A drone's battery tray needs a lid that stays shut in a parcel drop and closes without tools or glue, 200,000 times a year. Heights count from the tray's underside, y from its front edge, x from its middle. The tray is 28 × 60 mm with its rim at 9.9 mm. Both 1 mm end walls have windows at x ±9, 3.7 mm wide, with their upper edge at 2.65 mm. The front wall is notched 8 mm wide over a socket whose top is at 8.1 mm. The +x wall is notched 7.8 mm wide at y 8.35, over a USB socket topping out at 5 mm. A loose charge board lies with its top at 2.5 mm, its lamp at (−7.2, 4.6). The cell presses up at rim height. The drone's bay has its roof at 11 mm, back to y 46.5; fingers must be able to pull the pack out.

With 1.1 mm between rim and roof, the plate can be 0.9 mm thick and still slide with 0.2 mm to spare. I mould it in ABS, which can flex as a clip.

Four clips hang from the plate and hook 0.5 mm barbs into the windows. Placing the windows low pays off here: each arm is 7.3 mm long and 1 mm thick, so the 0.43 mm bend on entry strains it only 1.2 % (3tδ/2L²). A notch in the plate above each barb lets the mould reach it without a slide.

The clips hold only the plate's ends, and for a loose pack in a parcel drop that is too little. About 1.6 N from the cell, only ten times the weight of its 16 grams, bows the 0.9 mm plate until its ends tilt by 3.3° (WL²/24EI) and swing the barbs 0.42 mm inward, out of the windows. So I have every pack shipped in the drone's bay, where the roof stops the plate after 0.2 mm. The plate tilts most behind the roof, which holds it flat up to its edge: bending down 0.2 mm over the 12.5 mm from there to the rear clips tilts it by 1.4° (3δ/2L), and the quarter of the cell that lies under this stretch adds 0.2° in a shock of 100 times its weight (4 N, WL²/48EI with one end held flat). Together they move the barbs 0.2 mm, and 0.42 mm would free them. A pack posted by itself has no such roof and would open, so spares can't be sent loose.

Two tongues fill the wall notches down to the sockets. Two 1.5 mm posts end 0.05 mm above the charge board and keep it down, and a 1.5 mm hole shows the lamp. The front edge is bevelled to find the bay. At the rear, beyond the roof, a lip 12 mm wide and 1.5 mm high gives a finger its hold.

CAD program (build123d, mm):

```python
"""Battery lid."""

import math
from build123d import *

WALL = 0.9
RIB = 1
DRAFT = 1
PACK_W = 28
PACK_L = 60
PACK_H = 10.8
PACK_RIM = PACK_H - WALL
PACK_GRIP = 1.5
CLIP_X, CLIP_W, CLIP_FACE, CLIP_TIP, CLIP_CATCH, CLIP_BARB = 9, 3.4, 1.15, 1.2, 2.6, 0.5
POWER_PLUG_W = 8
POWER_PLUG_H = 5
POWER_Z = 5.6
CHARGER_Z = 1.7
CHARGE_LAMP = (-7.2, 4.6)
CHARGER_POSTS = ((-11.4, 12.4), (5.4, 12.4))
USB_W = 7.5
USB_H = 2.5
USB_Y = 8.35
BOARD_T = 0.8


def lean(height, angle=DRAFT):
    return abs(height) * math.tan(math.radians(angle))


def pin(x, y, root, tip, d, draft=0.5):
    """A boss, peg or core pin along z: d across at its tip, and wider toward its root."""
    plane = Plane((x, y, tip), x_dir=(1, 0, 0), z_dir=(0, 0, root - tip))
    if not draft:
        return Solid.make_cylinder(d / 2, abs(root - tip), plane)
    return Solid.make_cone(d / 2, d / 2 + lean(root - tip, draft), abs(root - tip), plane)


def slab(x, y, root, tip, w, l, r=0, draft=0.5, edge=0):
    """A rib, pad or pocket along z: w by l at its tip, with corners r and a rounded edge there, and wider toward its root."""
    more = lean(root - tip, draft)
    with BuildPart() as block:
        with BuildSketch(Plane((x, y, root), x_dir=(1, 0, 0), z_dir=(0, 0, tip - root))):
            RectangleRounded(w + 2 * more, l + 2 * more, r + more) if r else Rectangle(w + 2 * more, l + 2 * more)
        extrude(amount=abs(tip - root), taper=draft)
        if edge:
            fillet(block.edges().group_by(Axis.Z)[-1 if tip > root else 0], edge)
    return block.part


def at_clips(shape):
    """Copies for the lid's four clips of what is drawn at the front wall's middle."""
    return [Pos(x, y) * Rot(0, 0, angle) * shape for x in (-CLIP_X, CLIP_X) for y, angle in ((0, 0), (PACK_L, 180))]


board_top = CHARGER_Z + BOARD_T
with BuildPart() as clip:
    with BuildSketch(Plane.YZ):
        Polygon((CLIP_FACE + 0.07, PACK_RIM + 0.1), (CLIP_FACE, CLIP_CATCH), (CLIP_FACE - CLIP_BARB, CLIP_CATCH), (CLIP_FACE - CLIP_BARB, CLIP_CATCH - 0.3), (CLIP_FACE + 0.1, CLIP_TIP),
                (CLIP_FACE + RIB, CLIP_TIP), (CLIP_FACE + RIB + 0.1, PACK_RIM + 0.1), align=None)
    extrude(amount=CLIP_W, both=True)
    add(slab(0, 1, PACK_H, CLIP_TIP, CLIP_W, 6, 0, 0.7), mode=Mode.INTERSECT)
with BuildPart() as lid:
    add(slab(0, PACK_L / 2, PACK_RIM, PACK_H, PACK_W - 0.1, PACK_L - 0.1, 1.6, 3))  # ship the pack in the bay, whose roof backs this plate
    with BuildSketch(Plane.YZ):  # the nose's lead-in
        Polygon((-0.1, PACK_H - 0.5), (1.5, PACK_H), (-0.1, PACK_H), align=None)
    extrude(amount=PACK_W, both=True, mode=Mode.SUBTRACT)
    add(at_clips(slab(0, 0, PACK_RIM - 1, PACK_H + 1, CLIP_W + 0.6, 2 * CLIP_FACE + 0.14, 0, 0)), mode=Mode.SUBTRACT)  # lets the mould reach each barb
    add(at_clips(clip.part))
    add(slab(0, 1.6, PACK_RIM + 0.1, POWER_Z + POWER_PLUG_H / 2, POWER_PLUG_W - 0.2, 2.6))  # closes the notch over the socket
    add(slab(PACK_W / 2 - 0.7, USB_Y, PACK_RIM + 0.1, board_top + USB_H + 0.05, RIB, USB_W))  # and the one over the charging socket
    add([pin(x, y, PACK_RIM + 0.1, board_top + 0.05, 1.5) for x, y in CHARGER_POSTS])  # keep the charge board down
    add(pin(*CHARGE_LAMP, PACK_RIM - 1, PACK_H + 1, 1.5, 0), mode=Mode.SUBTRACT)
    add(slab(0, PACK_L - 1, PACK_H - 0.1, PACK_H + PACK_GRIP, 12, RIB, 0, 5))  # a finger draws the pack by this lip

result = lid.part
```
